At each end of an overhead rail a pair of stops, one on each side of the web, holds the rubber buffers that a feeding wagon runs against if its limit switch fails. Datum: on the web's face, level with the buffer's axis, in the plane of the buffer's base.

- Web: 5 mm thick. One M12 bolt passes through it and both stops, 38 mm from the datum toward the rail's end.
- Buffer: 40 mm base with an M8 stud, its axis along the rail and 36 mm out from the web.
- Below: the rail's flange lies 35 mm under the axis, with a 9 mm root radius.
- Load: 2 kN along the buffer's axis. The wagon swings on its hangers, which softens the blow.
- Damp barn air with ammonia.
- 600 a year.

Two faces at a right angle are all the job needs, so a piece of 60 x 60 x 8 mm angle does it: one leg on the web, one behind the buffer. It is sawn, drilled twice and hot-dip galvanised.

A length of 50 mm reaches 25 mm below the axis. The rail's root radius begins at 26 mm, so the leg lies flat on the web. The other leg's 60 mm backs the whole buffer, which ends 56 mm out.

The weakest section is at the 13.5 mm bolt hole, where 36.5 mm of width is left. The load acts 32 mm from that leg's middle: 2,000 x 32 / (36.5 x 8² / 6) = 164 MPa, against a yield of 235 MPa.

The same piece, turned over, serves both sides and both ends.

The model, in FreeCAD:

```python
"""End stop."""

import FreeCAD as App
import Part
from FreeCAD import Vector

CLEAR = {5: 5.5, 6: 6.6, 8: 9, 10: 11, 12: 13.5, 14: 15.5, 16: 17.5, 24: 25}  # clearance holes
STOP_LEG = 60
STOP_WALL = 8
STOP_H = 50
STOP_BOLT = 38
STOP_BUFFER = 36


corners = [(0, 0), (STOP_LEG, 0), (STOP_LEG, STOP_WALL), (STOP_WALL, STOP_WALL), (STOP_WALL, STOP_LEG), (0, STOP_LEG)]
outline = Part.makePolygon([Vector(x, y, -STOP_H / 2) for x, y in corners + corners[:1]])
stop = Part.Face(outline).extrude(Vector(0, 0, STOP_H))

holes = [
    Part.makeCylinder(CLEAR[12] / 2, 20, Vector(-10, STOP_BOLT, 0), Vector(1, 0, 0)),
    Part.makeCylinder(CLEAR[8] / 2, 20, Vector(STOP_BUFFER, -10, 0), Vector(0, 1, 0)),
]
stop = stop.cut(holes)

result = stop
Part.show(result)
```
